Inside a robot's electronics box, a drive board and a computer must sit on one carrier that gets its standoffs on the bench and is dropped in from above; the boards follow. Measured across (x) and rearward (y) from the box's middle, the box offers M3 threads at x ±50, y −66 and 10, on posts that end 5.6 mm above its floor. The drive board's M3 standoffs stand at x −82 and 22, y −69 and 13; the computer's M2.5 standoffs at x 33.5 and 82.5, y −63 and −5. Both are 10 mm tall. The opening is free from x −102 to 102 and y −76.5 to 45, but beyond x ±86.5 leads rise from cable glands in the floor and must stay uncovered. A fan's air must get under the boards and out through the floor at (58, −45). Ten a year, boards under 0.3 kg.

Light boards on fixed hole patterns need no more than a flat plate. I cut it by laser from 2 mm 5052-H32 and leave it bare and unbent, 172 × 96 with 4 mm corners. Its front edge clears the box's opening by 0.5 mm.

All holes are plain clearance holes, 3.4 for M3 and 2.9 for M2.5. The standoffs have studs, so nuts below hold them before the tray goes in. The 10 mm under the boards leaves room for the heads of the four tray screws.

With a closed plate the air would reach the outlet only round the edges, and little of it would pass under the boards. Two windows open it: 92 × 62 under the drive board and 38 × 48 under the computer, above the outlet. A 23 mm bridge stays between them, and the inner standoffs of both boards stand at its ends.

The part in build123d (millimetres):

```python
"""Board tray."""

from build123d import *

SHEET = 2  # the tray's thickness
CLEAR = {2.5: 2.9, 3: 3.4, 4: 4.5, 5: 5.3, 8: 8.4}  # clearance holes by thread
TRAY = (172, 96)
TRAY_Y = -28
TRAY_SCREWS = [(x, TRAY_Y + y) for x in (-50, 50) for y in (-38, 38)]
BOARD_AT = (-30, TRAY_Y)
BOARD_HOLES = [(x, y) for x in (-52, 52) for y in (-41, 41)]
COMPUTER_AT = (58, -34)
COMPUTER_HOLES = [(x, y) for x in (-24.5, 24.5) for y in (-29, 29)]


def holes(places, diameter):
    """Round holes in the sketch at hand."""
    with Locations(*places):
        Circle(diameter / 2, mode=Mode.SUBTRACT)


with BuildPart() as tray:
    with BuildSketch():
        with Locations((0, TRAY_Y)):
            RectangleRounded(*TRAY, 4)
        holes(TRAY_SCREWS, CLEAR[3])
        holes([Vector(BOARD_AT) + p for p in BOARD_HOLES], CLEAR[3])
        holes([Vector(COMPUTER_AT) + p for p in COMPUTER_HOLES], CLEAR[2.5])
        with Locations(BOARD_AT):  # windows let air under the boards
            RectangleRounded(92, 62, 8, mode=Mode.SUBTRACT)
        with Locations((COMPUTER_AT[0], TRAY_Y - 6)):
            RectangleRounded(38, 48, 8, mode=Mode.SUBTRACT)
    extrude(amount=SHEET)

result = tray.part
```
